A hydraulic cylinder moves each clip-holding slide of a die casting cell through a yoke and two pairs of drive links. This pin joins the yoke to one pair. Measure heights from the yoke's middle. The yoke is 32.4 mm thick, with 6 mm holes 10 mm to either side of the rod's axis. A 5 mm drive link with a 6 mm eye lies above it and another below.

The links swing 79° about the pin on every stroke. The 25 mm piston gives 3.58 kN at 73 bar, half to each pin. Allow for a slide that jams with the links at 60° to the rod, which doubles a pin's share to 3.6 kN.

A proximity switch, 12 mm across, looks down from 26.75 mm, centred 6 mm from the rod's axis. With the slide shut it must find the pin's steel 2 to 3 mm away. Fitters must be able to change the pin on site. Yearly need: 80.

A headed pin with a retaining clip comes out with simple tools, and its head doubles as the switch's target. The head is 10 mm across and 3 mm high. Its top stands 24.4 mm above the yoke's middle, 2.35 mm below the switch, and it covers 7 mm of the switch's 12 mm.

Head and clip are 42.8 mm apart. Yoke and links take 42.4 mm, so 0.4 mm is left for them to turn freely. The shaft measures 5.96 mm, for 0.04 mm of play in the 6 mm holes.

The load crosses two sections of 27.9 mm². In the jam that gives 3,580 / 55.8 = 64 N/mm² of shear. The clip's groove lies outside the links, so it weakens neither section.

The pin is turned from 16MnCr5, case-hardened against wear and ground. A relief 1.5 mm wide and 5.4 mm in diameter lets the grinding wheel run out under the head.

CAD program (OpenSCAD, mm):

```openscad
// Core yoke pin.

$fn = 96;

END_PLAY = 0.2;
PIN_PLAY = 0.04;
PIN_HEAD = 3;

small = 6;
small_groove = 5;
leaf = 8;
thin = 5;
clip_thickness = 0.7;  // DIN 6799, for a groove of 5

fork = 2 * leaf + END_PLAY;      // Half the yoke's thickness.
stack = fork + END_PLAY + thin;  // Half the height over the drive links.

// The section of a turned groove between two diameters and two heights.
module groove(root, rim, low, high) {
    polygon([[root / 2, low], [rim / 2, low], [rim / 2, high], [root / 2, high]]);
}

// Headed, with a grinding relief and a groove for a DIN 6799 clip.
module toggle_pin(d, clip, half_grip) {
    under = -half_grip - clip_thickness - 0.05;
    shaft = (d - PIN_PLAY) / 2;
    head = d / 2 + 2;
    top = half_grip + PIN_HEAD;

    rotate_extrude()
        difference() {
            polygon([
                [0, under - 3],
                [shaft - 0.5, under - 3],
                [shaft, under - 2],
                [shaft, half_grip],
                [head, half_grip],
                [head, top - 0.5],
                [head - 0.5, top],
                [0, top]
            ]);
            groove(clip, d, under, -half_grip);
            groove(d - 0.6, d, half_grip - 1.5, half_grip);
        }
}

toggle_pin(small, small_groove, stack);
```
